An infrared emitter and receiver watch for hands through the front of a tap's column. They need a housing that keeps splashes out and lets no light pass directly between them. 20,000 a year.

Datum: centre of the flat floor of the pocket it sits in.
- The pocket is 24.4 × 34.4 mm with 2.5 mm corners. In front, the hood's bore curves at 22.5 mm radius about an upright axis 11.5 mm behind the floor.
- An M3 screw enters the floor 8.2 mm left and 21.5 mm up; an 8 mm wide recess leads there.
- The circuit board is 21.2 × 31.2 × 1 mm with 3 mm corners, which let resin pass, its back 2.5 mm off the floor, with wires leaving behind. Emitter and receiver face forward, 7.5 mm above and below centre.
- Clear panes, 8.2 × 6.2 × 0.75 mm with 1 mm corners, go in front of each.
- The hood's window opening is 5 × 24 mm.

Resin will be poured in from behind.

Opaque black polycarbonate blocks stray light and moulds in one piece, open towards the pocket's floor, with 1° of draft and no undercut.

The outside is 24 × 34 mm, which leaves 0.2 mm of play all round. The front follows the hood at 22.2 mm radius, 0.3 mm clear of it. Walls are 1.2 mm.

Inside stand two separate wells, 8.6 × 6.6 mm, with 1.1 mm walls. Their rims lie 3.5 mm from the floor, so the board rests on them and closes them: resin fills the room around, and the optical paths stay empty. Each pane is glued on its well's floor, behind a 4.6 mm eye that fits within the window's opening.

A lug 7 mm wide and 2 mm thick, with a 3.4 mm hole, reaches up to the screw.

The model, in CadQuery:

```python
"""Sensor case, lying on its open back: Z points to the front and Y up."""

import cadquery as cq

POCKET_X = 11.5
CASE_FRONT = 22.2
CASE_W = 24
CASE_H = 34
CASE_R = 2.5
CASE_WALL = 1.2
DRAFT = 1
BOARD_Z = 2.5
BOARD_T = 1
EYE_Y = 7.5
EYE_D = 4.6
WELL_W = 8.6
WELL_H = 6.6
WELL_WALL = 1.1
WELL_FLOOR = 9
PANE_R = 1
LUG = (-8.2, 21.5)
LUG_W = 7
LUG_T = 2
LUG_CLEAR = 3.4


def case_form(inset):
    """The sensor case's drafted form, so far inside its outer faces, with a front that follows the hood's bore."""
    outline = (
        cq.Sketch()
        .rect(CASE_W - 2 * inset, CASE_H - 2 * inset)
        .vertices()
        .fillet(CASE_R - inset)
    )
    bore = (
        cq.Workplane("XZ", origin=(0, 0, -POCKET_X))
        .circle(CASE_FRONT - inset)
        .extrude(CASE_H, both=True)
    )
    return (
        cq.Workplane("XY")
        .placeSketch(outline)
        .extrude(CASE_FRONT - POCKET_X + 1, taper=DRAFT)
        .intersect(bore)
    )


def case_outside():
    lug = (
        cq.Workplane("XY")
        .center(LUG[0], CASE_H / 2)
        .slot2D(2 * (LUG[1] - CASE_H / 2) + LUG_W, LUG_W, 90)
        .extrude(LUG_T, taper=DRAFT)
    )
    return case_form(0).union(lug)


def well_outlines(wall):
    """The outlines of the two wells, so far outside their inner faces."""
    return (
        cq.Sketch()
        .rarray(1, 2 * EYE_Y, 1, 2)
        .rect(WELL_W + 2 * wall, WELL_H + 2 * wall)
        .reset()
        .vertices()
        .fillet(PANE_R + wall)
    )


def case_room():
    """The room for board and resin, round the walls of the two wells, whose rims carry the board."""
    walls = (
        cq.Workplane("XY", origin=(0, 0, BOARD_Z + BOARD_T))
        .placeSketch(well_outlines(WELL_WALL))
        .extrude(WELL_FLOOR, taper=-DRAFT)
    )
    return (
        case_form(CASE_WALL)
        .cut(walls)
        .edges()
        .filter(lambda e: e.BoundingBox().zmin > BOARD_Z + 2 * BOARD_T)
        .fillet(CASE_WALL / 2)
    )


wells = (
    cq.Workplane("XY", origin=(0, 0, BOARD_Z + BOARD_T))
    .placeSketch(well_outlines(0))
    .extrude(WELL_FLOOR - BOARD_Z - BOARD_T, taper=DRAFT)
)
eyes = (
    cq.Workplane("XY")
    .rarray(1, 2 * EYE_Y, 1, 2)
    .circle(EYE_D / 2)
    .extrude(CASE_FRONT)
)
lug_hole = cq.Workplane("XY").center(*LUG).circle(LUG_CLEAR / 2).extrude(CASE_FRONT)

result = case_outside().cut(case_room()).cut(wells).cut(eyes).cut(lug_hole)
```
